This part is the floor of a crop-spraying aircraft's body, and all positions are from the body's centre, with x to the right. Six arms leave every 60° from x, each held by clamps 7 mm thick and 39 mm wide at radii 70 and 140 mm, with M3 bolts 16 mm either side of the arm's axis and a further M3 screw on the axis at radius 70; four M4 bolts at (±84, ±27) carry the landing gear, four M3 screws at radius 40 (60, 120, 240 and 300°) carry a power board, and speed controllers 25 mm wide lie midway between the arms from radius 81 to 137. Each arm lifts with 42 N at radius 600, wet downwash must not reach the board from below though condensed water must get out, and the shop, which needs 200 a year, can't barrel-deburr anything over 280 mm.

The plate is a flat pattern of holes that ties the clamps together, so I cut it by laser from 1.5 mm 6061 and anodise it. Each arm's 42 N becomes 42 × 460 / 70 = 276 N at the inner clamp and 318 N at the outer.

- **Outline:** twelve-sided, 300 mm across, with a 60 mm flat over each arm. That leaves 8.3 mm of metal outside the outer bolt holes.
- **Windows:** six of 40 × 66 mm between the clamps save about 62 g. The land between neighbours is 40 mm at its narrowest, so the 25 mm controllers lie on solid plate.
- **Centre:** shut under the power board except for its screw holes and one 5 mm drain.
- **Edges:** at 300 mm the plate won't go in the barrel. The outline and windows are chamfered 0.3 mm on the mill from both sides, so leads and hands don't meet a laser-cut edge.

The part in build123d (millimetres):

```python
"""Lower plate."""

import math
from build123d import *

ROTOR_COUNT = 6
ARM_PITCH = 360 / ROTOR_COUNT
M3_CLEAR, M4_CLEAR = 3.4, 4.5
THIN_SHEET = 1.5
HUB_R, HUB_FLAT = 150, 60  # the plate ends in a flat across each arm
HUB_EDGE = 0.3  # chamfer on both sides of the plate's rim and windows
HUB_DRAIN_D = 5
HUB_WINDOW_R, HUB_WINDOW = 110, (40, 66, 10)  # under each arm: length, width, corner
CLAMP_RADII = (70, 140)
CLAMP_BOLTS = 32
POST_X = 84
POST_Y = 27
POWER_HOLE_R = 40
CUT = Mode.SUBTRACT


def polar(radius, angle):
    return radius * math.cos(math.radians(angle)), radius * math.sin(math.radians(angle))


def four(x, y):
    return [(x, y), (-x, y), (-x, -y), (x, -y)]


def rounded_outline(corners):
    """A flat outline through (x, y, corner radius) points."""
    with BuildSketch() as outline:
        with BuildLine():
            Polyline(*[c[:2] for c in corners], close=True)
        make_face()
        for x, y, radius in corners:
            if radius:
                fillet(outline.vertices().sort_by_distance((x, y, 0))[0], radius)
    face = outline.sketch.face()
    return face if face.normal_at().Z > 0 else -face


CLAMP_HOLES = [(Rot(0, 0, k * ARM_PITCH) * Pos(r, y)).position for k in range(ROTOR_COUNT) for r in CLAMP_RADII for y in (-CLAMP_BOLTS / 2, CLAMP_BOLTS / 2)]
POWER_HOLES = [polar(POWER_HOLE_R, k * ARM_PITCH) for k in (1, 2, 4, 5)]


def hub_outline():
    """Twelve sides, with the holes for the clamp bolts and for the landing gear's bolts."""
    corners = [(Rot(0, 0, k * ARM_PITCH) * Pos(HUB_R, y)).position for k in range(ROTOR_COUNT) for y in (-HUB_FLAT / 2, HUB_FLAT / 2)]
    with BuildSketch() as plate:
        add(rounded_outline([(p.X, p.Y, 10) for p in corners]))
        with Locations(*CLAMP_HOLES):
            Circle(M3_CLEAR / 2, mode=CUT)
        with Locations(*four(POST_X, POST_Y)):
            Circle(M4_CLEAR / 2, mode=CUT)
    return plate.sketch


def hub_windows():
    with BuildSketch() as windows:
        with PolarLocations(HUB_WINDOW_R, ROTOR_COUNT):
            RectangleRounded(*HUB_WINDOW)
    return windows.sketch


def lower_plate_blank():
    with BuildPart() as plate:
        with BuildSketch():
            add(hub_outline())
            add(hub_windows(), mode=CUT)
            Circle(HUB_DRAIN_D / 2, mode=CUT)  # but for this drain the floor under the power board is shut
            with PolarLocations(CLAMP_RADII[0], ROTOR_COUNT):
                Circle(M3_CLEAR / 2, mode=CUT)
            with Locations(*POWER_HOLES):
                Circle(M3_CLEAR / 2, mode=CUT)
        extrude(amount=THIN_SHEET)
    return plate.part


with BuildPart() as plate:
    add(lower_plate_blank())
    rims = [wire for face in plate.faces().filter_by(Axis.Z) for wire in face.wires() if wire.length > 2 * HUB_WINDOW[0]]  # outline and windows
    chamfer([edge for wire in rims for edge in wire.edges()], HUB_EDGE)

result = plate.part
```
